Design the fixed end plate of a small spring-applied brake, against which the friction disc is pressed.

- The disc is 18.6 mm across and pushes with 46 N. The plate takes half the brake's 0.2 Nm.
- The friction needs a mean radius of at least 8.5 mm.
- A hub 13 mm across is slid through the plate into the disc after the brake is built, and must be visible then.
- Three M1.6 × 12 screws at 10.8 mm radius, 120° apart, hold the plate on the ends of spacer sleeves 2.48 mm across and 7.2 mm long. The screws need at least 3 mm of thread beyond the sleeves.
- The brake stands in a 25.3 mm bore.
- Humid air is possible, and the disc must not rust fast during long standstill.

The hub has to pass through, so the plate is a ring. Its 15.6 mm bore leaves 1.3 mm round the 13 mm hub and also sets the inner edge of the friction band. Between 15.6 and 18.6 mm the mean radius is 8.55 mm, as asked, and the pressure is 46 N/81 mm² = 0.57 MPa.

The outside is 25 mm. Three 1.8 mm clearance holes at 10.8 mm radius then keep 0.8 mm of metal to the rim.

At 1.1 mm thick, the 12 mm screws keep 12 - 7.2 - 1.1 = 3.7 mm for their thread. The disc pushes only 2.25 mm inside the screw circle, so the ring bends little there.

DC01 sheet is blanked in a die, holes included. The friction face is then ground, because any dish in it would shift the contact to one edge. Nickel plating keeps the disc from rusting to the plate.

CAD program (build123d, mm):

```python
"""Counter plate."""

import math
from build123d import *

SCREW_CLEAR = 1.8
BRAKE_D = 25
BRAKE_CIRCLE_R = 10.8
SCREW_ANGLES = (30, 150, 270)
PLATE_T = 1.1
BAND_BORE = 15.6


def polar(r, angle):
    return r * math.cos(math.radians(angle)), r * math.sin(math.radians(angle))


def turned(outline):
    """A solid of revolution about z from its (radius, z) outline."""
    with BuildPart() as part:
        with BuildSketch(Plane.XZ):
            Polygon(*outline, align=None)
        revolve(axis=Axis.Z)
    return part.part


def ring(outside, bore, long):
    return turned([(bore / 2, 0), (outside / 2, 0), (outside / 2, long), (bore / 2, long)])


BRAKE_SCREWS = [polar(BRAKE_CIRCLE_R, a) for a in SCREW_ANGLES]

with BuildPart() as plate:
    add(ring(BRAKE_D, BAND_BORE, PLATE_T))
    with Locations(*BRAKE_SCREWS):
        Hole(SCREW_CLEAR / 2)

result = plate.part
```
